- Datum: the strut's foot pin, z = 0, with z along the strut; sizes at mid-travel, in mm.
- This is the outer half of a spring strut in a latch. It takes the springs' force and hands it to the knee pin of a claw.
- Springs: they end at z = 23.1 and push with their inner edge, Ø12.2 to 13.4.
- Inner half: a Ø12 stem that ends at z = 31 and slides 0.4 either way. It has a cross slot for a Ø4 spring pin at z = 26.8, parallel to the knee pin.
- Knee pin: Ø6 at z = 36, fixed in the claw; the strut turns on it.
- Claw: the strut enters a slot 17 wide, whose floor is 7.5 beyond the knee pin. The strut swings 16° from square to that floor.
- Force up to 7.8 kN, greased. 24 a year.

The sleeve is a short thimble, turned and drilled from 420 stainless bar, reamed across for the pins and hardened.

Its outside is Ø16, which leaves 0.5 mm on each side in the claw's slot. The bore is Ø12.1 for the stem, and its mouth presses on the springs' inner edge. The weakest ring is at the cross pin's holes: about 70 mm² is left, so 7,800 / 70 = 111 MPa.

The bore ends at z = 31.4, 0.4 mm beyond the stem, which is the travel asked for. The knee pin's Ø6.1 hole follows at z = 36. The Ø4 hole at z = 26.8 grips the spring pin.

The end stands 5.5 mm beyond the knee pin. With a square corner, the 16° swing would bring it to 7.5 mm, right on the slot's floor. A 2 mm chamfer brings it back to about 6.9 mm.

The model, in build123d:

```python
"""Link sleeve."""

import math
from build123d import *

KNEE_D = 6
PIN_PLAY = 0.1
LINK_L = 36
LINK_R = 8
STEM_R = 6
STACK_L = 12.6
COLLAR_Z = (8.5, 10.5)
STEM_END = 31
KEEPER_D = 4
KEEPER_Z = 26.8
LINK_TRAVEL = 0.4  # the stem's slide, either way from mid-travel
ON_BASE = (Align.CENTER, Align.CENTER, Align.MIN)


def chamfered(corners):
    """An outline in which each corner (a, b, chamfer) is broken."""
    points = []
    for before, corner, after in zip(corners[-1:] + corners[:-1], corners, corners[1:] + corners[:1]):
        if len(corner) == 2:
            points.append(corner)
            continue
        for other in (before, after):
            share = corner[2] / math.dist(corner[:2], other[:2])
            points.append(tuple(c + (o - c) * share for c, o in zip(corner[:2], other)))
    return points


def outline(corners, plane=Plane.XY, radius=0):
    with BuildSketch(plane) as sketch:
        Polygon(*chamfered(corners), align=None)
        if radius:
            fillet(sketch.vertices(), radius)
    return sketch.sketch


def turned(corners, mode=Mode.ADD):
    """Revolves a half section of (radius, z) corners."""
    revolve(outline(corners, Plane.XZ), Axis.Z, mode=mode)


def rods(places, diameter, start, end, plane=Plane.XY, mode=Mode.ADD):
    with Locations(*[plane.location * Pos(x, y, min(start, end)) for x, y in places]):
        Cylinder(diameter / 2, abs(end - start), align=ON_BASE, mode=mode)


def holes(places, diameter, start, end, plane=Plane.XY):
    rods(places, diameter, start, end, plane, Mode.SUBTRACT)


SLEEVE_MOUTH, SLEEVE_FLOOR, SLEEVE_END = COLLAR_Z[1] + STACK_L, STEM_END + LINK_TRAVEL, LINK_L + 5.5
LINK_SLEEVE = [(STEM_R + PIN_PLAY / 2, SLEEVE_MOUTH), (LINK_R, SLEEVE_MOUTH, 0.3), (LINK_R, SLEEVE_END, 2), (0, SLEEVE_END), (0, SLEEVE_FLOOR),
               (STEM_R + PIN_PLAY / 2, SLEEVE_FLOOR)]

with BuildPart() as part:
    turned(LINK_SLEEVE)
    holes([(0, LINK_L)], KNEE_D + PIN_PLAY, -LINK_R, LINK_R, Plane.XZ)
    holes([(0, KEEPER_Z)], KEEPER_D, -LINK_R, LINK_R, Plane.XZ)

result = part.part
```
